Inside a robot's wrist, a gear on a short cross shaft drives the tool flange's gear train. Design that gear. Heights are from the outer face of the shaft's upper bearing.

1. Shaft: 15 mm, ending at 21.5 mm, with a key 5 × 5 × 18 mm between heights 2 and 20. An M6 screw and a 20 mm washer hold the gear down.
2. Bearing: the inner ring is 20 mm across its face; the still outer ring begins at 27 mm.
3. Screw heads on a 69 mm circle stand 5 mm high and don't turn.
4. Mate: module 2, 46 teeth, 20°, at 110 mm centres, with teeth from 8 to 22 mm.
5. Room: 138 mm across, up to height 34.
6. Torque 15 N m, peak 37 N m. It runs in oil.
7. 30 a year.

At 110 mm centres the mate's 46 teeth call for 64 here, 132 mm over the tips. The blank is turned and broached, and the teeth are hobbed in 16MnCr5, case-hardened and ground, as is the bore.

The teeth are 14 mm wide and start 8 mm above the bearing, which clears the screw heads by 3 mm. A hub fills that gap. It is 30 mm across, but its last millimetre narrows to 22 mm, so that it bears on the inner ring alone.

The top face stands at 22 mm, 0.5 mm above the shaft's end. The washer therefore presses on the gear, and clamps it against the ring.

The key is the most heavily loaded spot. At peak, 37,000 / 7.5 = 4.9 kN acts on its straight flank of 13 × 2 mm, about 190 MPa. The keyway runs the hub's full length, so that the whole key bears.

CAD program (build123d, mm):

```python
"""Inner spur. z = 0 is the lower face of the teeth, 8 mm above the bearing's outer face, from which the brief's heights run.

CARTRIDGE_TOP is that bearing face; it, SPUR_LOW and SPUR_TOP are measured along the shaft from the wrist's centre.
"""

import math
from build123d import *

LEAD_IN = 0.5
KEYS = {15: (5, 5, 3), 16: (5, 5, 3), 20: (6, 6, 3.5), 24: (8, 7, 4), 28: (5, 5, 3), 30: (5, 5, 3), 32: (10, 8, 5), 40: (8, 7, 4)}  # DIN 6885 by shaft: width, height, depth in the shaft; 28, 30 and 40 are hollow and take smaller keys


def polar(r, angle):
    return r * math.cos(math.radians(angle)), r * math.sin(math.radians(angle))


WRIST_MODULE = 2
INNER_SPUR = 64
BACKLASH = 0.15
CARTRIDGE_TOP = 97
SPUR_LOW, SPUR_TOP = 105, 119


def outline(*corners, r=0):
    """A polygon; a corner's third number is its radius, r that of the others."""
    with BuildSketch() as sketch:
        with BuildLine():
            Polyline(*[c[:2] for c in corners], close=True)
        make_face()
        for corner in corners:
            if radius := corner[2] if len(corner) > 2 else r:
                fillet(sketch.vertices().sort_by_distance((*corner[:2], 0))[0], radius)
    return sketch.sketch


def panel(x0, x1, y0, y1, r=0):
    return outline((x0, y0), (x1, y0), (x1, y1), (x0, y1), r=r)


def slab(sketch, z0, z1, taper=0, at=Location(), mode=Mode.ADD, edge=0):
    """Extrudes a sketch from z0 to z1, narrowing by taper; edge rounds the rim at z1."""
    with BuildPart() as body:
        extrude(sketch, abs(z1 - z0), dir=(0, 0, 1))
        if taper:
            sides = [face for face in body.faces() if abs(face.normal_at().Z) < 0.5]
            draft(sides, Plane.XY, taper)
        if edge:
            fillet(body.faces().sort_by(Axis.Z)[-1].edges(), edge)
        if z1 < z0:
            mirror(about=Plane.XY, mode=Mode.REPLACE)
    add(at * Pos(0, 0, z0) * body.part, mode=mode)


def turned(*corners, at=Location(), edge=LEAD_IN, mode=Mode.ADD):
    """Revolves (diameter, z) corners about z. A third number rounds a corner; square outer corners get a chamfer."""
    points = [Vector(c[0] / 2, c[1]) for c in corners]
    hand = sum(a.cross(b).Z for a, b in zip(points, points[1:] + points[:1]))
    profile = []
    for before, point, after, corner in zip(points[-1:] + points, points, points[1:] + points[:1], corners):
        into, out = point - before, after - point
        square = abs(into.dot(out)) < 1e-6 and into.cross(out).Z * hand > 0
        if edge and square and point.X and len(corner) == 2 and min(into.length, out.length) > 2 * edge:
            profile += [tuple(point - into.normalized() * edge)[:2], tuple(point + out.normalized() * edge)[:2]]
        else:
            profile.append((point.X, point.Y, *corner[2:]))
    with BuildPart() as body:
        revolve(Plane.XZ * outline(*profile), Axis.Z)
    add(at * body.part, mode=mode)


def steps(*runs):
    """Corners of a stepped diameter from (diameter, from, to) runs."""
    return [(d, z) for d, *ends in runs for z in ends]


def hub_keyway(bore, z0, z1, play=0):
    wide, high, deep = KEYS[bore]
    slab(panel(0, bore / 2 + high - deep + 0.3, -(wide + play) / 2, (wide + play) / 2), z0, z1, mode=Mode.SUBTRACT)


def flank(module, teeth, radius):
    """Half the angle of an involute tooth at a radius, 20 degrees pressure angle."""
    pitch, pressure = module * teeth / 2, math.radians(20)
    roll = math.acos(min(pitch * math.cos(pressure) / radius, 1))
    return (math.pi * module / 2 - BACKLASH) / (2 * pitch) + math.tan(pressure) - pressure - math.tan(roll) + roll


def spur_teeth(module, teeth, z0, z1):
    """Turns a blank's rim into teeth; one stands on +x."""
    pitch = module * teeth / 2
    radii = (pitch - 1.25 * module, pitch - 0.1 * module, pitch + module)
    with BuildSketch(mode=Mode.PRIVATE) as rim:
        with BuildLine(mode=Mode.PRIVATE) as tooth:
            right, left = ([polar(r, side * math.degrees(flank(module, teeth, r))) for r in radii] for side in (-1, 1))
            ThreePointArc(*right)
            ThreePointArc(right[2], (radii[2], 0), left[2])
            ThreePointArc(*left[::-1])
            Line(left[0], Vector(right[0]).rotate(Axis.Z, 360 / teeth))
        add(Face(Wire([edge.rotate(Axis.Z, 360 * k / teeth) for k in range(teeth) for edge in tooth.edges()])))
        Circle(radii[0] - 1, mode=Mode.SUBTRACT)
    turned(*steps((2 * radii[0] - 2, z0, z1), (2 * radii[2] + 2, z1, z0)), edge=0, mode=Mode.SUBTRACT)
    slab(rim.sketch, z0, z1)


def tip(module, teeth):
    return module * (teeth + 2)


teeth = INNER_SPUR
bore = 15
nose = 22
low = CARTRIDGE_TOP - SPUR_LOW
wide = SPUR_TOP - SPUR_LOW

with BuildPart() as wheel:
    turned(*steps((nose, low, low + 1), (nose + 8, low + 1, 0), (tip(WRIST_MODULE, teeth), 0, wide), (bore, wide, low)))
    hub_keyway(bore, low, wide)
    spur_teeth(WRIST_MODULE, teeth, 0, wide)

result = wheel.part
```
